To the right of a milling machine's base, coolant and chips fall on this pan and must run forward into a trough.

Datum, in mm: x from the machine's middle, y from the enclosure's front, z from the floor.
- Base side x 450: M6 threads at y 311, 1,050, 1,599, 2,248, from z 357 rising 3 degrees.
- Trough: rear wall's front face y 212.5, top z 362.
- Side skirt: inner face x 1,937.5, top fold's underside z 487.5, M6 screws at y 349, 1,058, 1,767, z 394, 431, 469.
- Rear wall at y 2,370. Beside the base it has a gate to x 525, sill z 480. Behind it a way cover drips from its edge at x 515, z 495.
- Levelling screws below, at x 1,010, y 560 and 1,900, need a socket from above.
- A setter may stand on it; three ribs will be welded underneath.
- No leaks at skirt and rear wall.
- 40 a year.

The pan is a folded tray of 2.5 mm S235, laser-cut, bent, and powder coated once its ribs are welded on. At 3 degrees it falls 2,170 x sin 3° = 114 mm from back to front.

Each edge suits its neighbour:
- **Front:** turned down 12 mm, about 9 mm inside the trough's rear wall, so coolant drips off and cannot creep back underneath.
- **Base side:** turned down 32 mm for the four screws.
- **Rear:** turned up 45 mm. It is bent by 87 degrees, so that it stands upright against the wall although the pan slopes.
- **Skirt side:** turned up 30 mm. The pan climbs toward the skirt's fold, so this rim tapers to 15 mm and then stops. Sealant closes the joint.

A tongue, 69 x 190 mm, reaches through the gate and catches what drips from the way cover. Two 90 mm holes over the levelling screws are plugged in use.

CAD program (OpenSCAD, mm):

```openscad
// Right chip pan, drawn level. The origin is its front corner at the base, on the upper face:
// x 450, y 200, z 370 on the machine, where the pan rises 3 degrees toward the rear.

$fn = 96;
eps = 0.01;

BASE_HALF = 450;
OUTRIGGER_YS = [560, 1900];
FOOT_X = 1010;
COVER_HALF = 515;
HALF_W = 1940;
REAR_WALL_Y = 2370;
SHEET_T = 2.5;
FOLD = 32;
INNER_HALF = HALF_W - SHEET_T;
PAN_FRONT = 200;
PAN_SLOPE = 3;
PAN_RIM = [30, 15];
PAN_RIM_ENDS = [1600, 1890];
PAN_TONGUE = 190;
ACCESS_D = 90;
GATE_HALF = COVER_HALF + 10;
SEAM = 19;  // from a fold's outer face to its screws

SCREW_D = 6;
SCREW_CLEARANCE = 6.6;
PAN_SCREW_YS = [110, 850, 1400, 2050];
SIDE_SKIRT_SCREW_YS = [150, 860, 1570];
BEND_R = SHEET_T;  // inside radius

length = (REAR_WALL_Y - SHEET_T - PAN_FRONT) / cos(PAN_SLOPE);
wide = INNER_HALF - SHEET_T - BASE_HALF;
tongue = GATE_HALF - BASE_HALF - 1;
high = PAN_RIM[0];
low = PAN_RIM[1];
level = PAN_RIM_ENDS[0];
end = PAN_RIM_ENDS[1];

// from a bend's start to the corner of the upper face
function back(angle) = (angle > 0 ? BEND_R + SHEET_T : BEND_R) * tan(abs(angle) / 2);

down_back = back(90);
side_back = back(-90);
rear_back = back(PAN_SLOPE - 90);

// The section of a bend and its leg, folded down from a sheet with its upper face on y = 0.
module bent_section(leg, angle) {
    outer = BEND_R + SHEET_T;
    steps = ceil($fn * angle / 360);
    tip = leg * [cos(angle), -sin(angle)];
    function arc(r, a) = [r * sin(a), r * cos(a) - outer];
    polygon(concat(
        [[-eps, 0]],
        [for (i = [0:steps]) arc(outer, angle * i / steps)],
        [arc(outer, angle) + tip, arc(BEND_R, angle) + tip],
        [for (i = [steps:-1:0]) arc(BEND_R, angle * i / steps)],
        [[-eps, -SHEET_T]]
    ));
}

// A flange that faces outward at the angle facing and runs anticlockwise from start.
// A positive angle folds toward -z.
module flange(start, facing, run, size, angle) {
    leg = size - back(angle);
    translate([start[0], start[1], 0])
        rotate([0, 0, facing])
            translate([0, run, 0])
                rotate([90, 0, 0])
                    linear_extrude(run)
                        if (angle > 0)
                            bent_section(leg, angle);
                        else
                            translate([0, -SHEET_T])
                                mirror([0, 1])
                                    bent_section(leg, -angle);
}

module sheet() {
    translate([0, 0, -SHEET_T])
        linear_extrude(SHEET_T)
            polygon([
                [down_back, down_back],
                [wide - side_back, down_back],
                [wide - side_back, length - rear_back],
                [tongue, length - rear_back],
                [tongue, length + PAN_TONGUE],
                [down_back, length + PAN_TONGUE]
            ]);

    // front
    flange([down_back, down_back], -90, wide - side_back - down_back - 5, 12, 90);
    // outer side
    flange([wide - side_back, down_back + 5], 0, end - rear_back - down_back - 5, high, -90);
    // rear
    flange([wide - side_back, length - rear_back], 90, wide - side_back - tongue - 5, 45, PAN_SLOPE - 90);
    // inner side
    flange([down_back, length], 180, length - down_back - 40, FOLD, 90);

    translate([wide - 2 * SHEET_T, end, -SHEET_T])
        cube([3 * SHEET_T, length - 2 * SHEET_T - end, SHEET_T]);
}

// its outer and rear edges are turned up and bedded in polyurethane sealant;
// its tongue reaches through the gate, under the way cover's edge
difference() {
    sheet();

    // under the skirt's fold
    translate([wide - 1, 0, 0])
        rotate([90, 0, 90])
            linear_extrude(SHEET_T + 2)
                polygon([[level, high], [end, low], [end, high + 1], [level, high + 1]]);

    // over the levelling screws
    for (y = OUTRIGGER_YS)
        translate([FOOT_X - BASE_HALF, round((y - PAN_FRONT) / cos(PAN_SLOPE)), -SHEET_T - 1])
            cylinder(d = ACCESS_D, h = SHEET_T + 2);

    // clearance for the pan's screws
    for (y = PAN_SCREW_YS)
        translate([-1, y, -SEAM])
            rotate([0, 90, 0])
                cylinder(d = SCREW_CLEARANCE, h = SHEET_T + 2);

    // threads for the side skirt's screws
    for (y = SIDE_SKIRT_SCREW_YS)
        translate([wide - 1, y, SEAM - SHEET_T])
            rotate([0, 90, 0])
                cylinder(d = SCREW_D, h = SHEET_T + 2);
}
```
